The plate in question hangs a heated head from its pressure screw and spreads the screw's thrust to four corners. Quantity: 2,000 a year.

Datum: plate centre, y to the rear.
- The screw's foot, a ring 16 mm across, bears at the centre with up to 2,450 N. A 5 mm hexagon key must reach it from below.
- A 40 mm flange round the foot is held by three M4 × 8 screws on a 27 mm circle; 4.5 mm of each enters the plate.
- An M5 guide bolt stands upright at y 43 and stops the head turning.
- Four M5 screws at x ±70, y ±33.5 pass down through 8 mm spacers into the platen.
- A sheet cover with a flat top of 168 × 95 mm is clamped underneath.

The platen reaches 225 °C; some heat comes up the spacers.

This is a plate bent by a load in the middle. Half the thrust acts 70 mm from each pair of screws: 1,225 × 70 = 86 Nm. Across the centre line, 96 mm wide less three holes, 80 mm of metal is left. At 6 mm thick that gives about 180 MPa, which S355 carries with room for a warm plate. At 4 mm it would be about 400 MPa and yield.

Six millimetres also takes the threads directly: the flange screws have 4.5 mm of engagement, and the guide bolt is tapped right through.

The outline, 167 × 96 mm, backs nearly the whole flat of the cover. A 7 mm centre hole passes the key, whose corners measure under 6 mm, and leaves most of the foot's ring supported. The corner holes are 5.5 mm.

It is laser-cut, with the small holes drilled and tapped in a jig, then powder coated.

The model, in CadQuery:

```python
"""Carrier."""

from math import cos, radians, sin
import cadquery as cq

CLEAR = {3: 3.4, 4: 4.5, 5: 5.5, 8: 8.2}
CORNER_PITCH = (140, 67)
CARRIER_W = 167
CARRIER_L = 96
CARRIER_T = 6
GUIDE_Y = 43
FLANGE_PCD = 27
KEY_HOLE = 7  # the key's way through the carrier
FLANGE_SCREWS = [(FLANGE_PCD / 2 * cos(radians(a)), FLANGE_PCD / 2 * sin(radians(a))) for a in (30, 150, 270)]

carrier = (
    cq.Workplane("XY")
    .rect(CARRIER_W, CARRIER_L)
    .extrude(CARRIER_T)
    .edges("|Z")
    .fillet(1)
    .faces(">Z")
    .workplane(origin=(0, 0, CARRIER_T))
    .hole(KEY_HOLE)
    .faces(">Z")
    .workplane(origin=(0, 0, CARRIER_T))
    .rarray(*CORNER_PITCH, 2, 2)
    .hole(CLEAR[5])
    .faces(">Z")
    .workplane(origin=(0, 0, CARRIER_T))
    .pushPoints(FLANGE_SCREWS)
    .hole(4)
    .faces(">Z")
    .workplane(origin=(0, 0, CARRIER_T))
    .pushPoints([(0, GUIDE_Y)])
    .hole(5)
)

result = carrier
```
